Design the piece that joins a servo motor's shaft to the wave generator of a 50 to 1 reducer. Measure along the shaft from the motor's face. The shaft is 8 mm across and ends at 25 mm, with an M3 thread in its end and a 3 × 3 × 12 key from 11.5 to 23.5 mm, sunk 1.8 mm.

The generator has a 14 mm bore and is 8 mm thick. Its near face must lie at 11.5 mm, and four M3 × 12 screws pass through it from the far side, evenly spaced on a 21 mm circle. Down to 11.3 mm the space around the shaft is a 30 mm bore. The reducer's output peaks at 34 N m, and the joint reverses all day in grease. One is needed per robot, 1,000 a year.

Such a reducer passes on about 75% of its input, so at the peak the shaft carries 34 / (50 × 0.75) = 0.91 N m. On a 4 mm radius that is 227 N, and the key, between its round ends, bears on 1.2 × 9 mm, so 21 MPa. Strength is easy; running true matters more. The hub is turned from C45, with the bore reamed, the keyway broached and the surface blackened.

A 13.98 mm barrel centres the generator, and a 27 mm flange behind it gives the face at 11.5 mm. The flange clears the surrounding bore by 1.5 mm. It is 4 mm thick, which is what an M3 × 12 screw has left after 8 mm of generator.

The barrel is 13.5 mm long and ends flush with the shaft, so a washer under the end screw keeps it from sliding off. An M3 set screw at 90° to the key takes up play and holds it the other way. It sits 3 mm from the end, beyond the generator. Over the middle of the keyway 1.6 mm of wall remains, and 1.4 mm at its corners.

The part in CadQuery (millimetres):

```python
"""Elbow hub."""

import cadquery as cq

LEAD_IN = 0.5
HUB_FLANGE_T = 4
BRIM_Z = 219.5  # height above the table at which both of the robot's reducers end, away from their motors
REDUCER_LENGTH = 26
ELBOW_SPLINE_Z = BRIM_Z + REDUCER_LENGTH
ELBOW_MOTOR_Z = 257

hub_d, hub_circle, hub_flange = 14, 21, 27
shaft_d, shaft_l, key_w, key_depth = 8, 25, 3, 1.8
screw_d = 3

ELBOW_HUB_L = ELBOW_SPLINE_Z - ELBOW_MOTOR_Z + shaft_l
keyway_reach = shaft_d / 2 + key_w - key_depth + 0.2  # DIN 6885


def wave_hub(length):
    """Keyed to the motor's shaft; z = 0 is the face that carries the wave generator."""
    r, bore, flange = (hub_d - 0.02) / 2, shaft_d / 2, hub_flange / 2
    hub = (
        cq.Workplane("XZ")
        .polyline([
            (bore + LEAD_IN, -HUB_FLANGE_T),
            (flange - 0.3, -HUB_FLANGE_T),
            (flange, 0.3 - HUB_FLANGE_T),
            (flange, 0),
            (r, 0),
            (r, length - LEAD_IN),
            (r - LEAD_IN, length),
            (bore, length),
            (bore, LEAD_IN - HUB_FLANGE_T),
        ])
        .close()
        .revolve(360, (0, 0, 0), (0, 1, 0))
    )
    keyway = (
        cq.Workplane("XY", origin=(0, 0, -HUB_FLANGE_T))
        .box(keyway_reach, key_w, length + HUB_FLANGE_T, centered=(False, True, False))
    )
    flange_holes = (
        cq.Workplane("XY", origin=(0, 0, -HUB_FLANGE_T - 0.5))
        .polarArray(hub_circle / 2, 45, 360, 4)
        .circle(screw_d / 2)
        .extrude(HUB_FLANGE_T + 1)
    )
    set_screw = (
        cq.Workplane("XZ", origin=(0, hub_d / 2 + 0.5, length - 3))
        .circle(screw_d / 2)
        .extrude((hub_d - shaft_d) / 2 + 1.5)
    )
    return hub.cut(keyway).cut(flange_holes).cut(set_screw)


result = wave_hub(ELBOW_HUB_L)
```
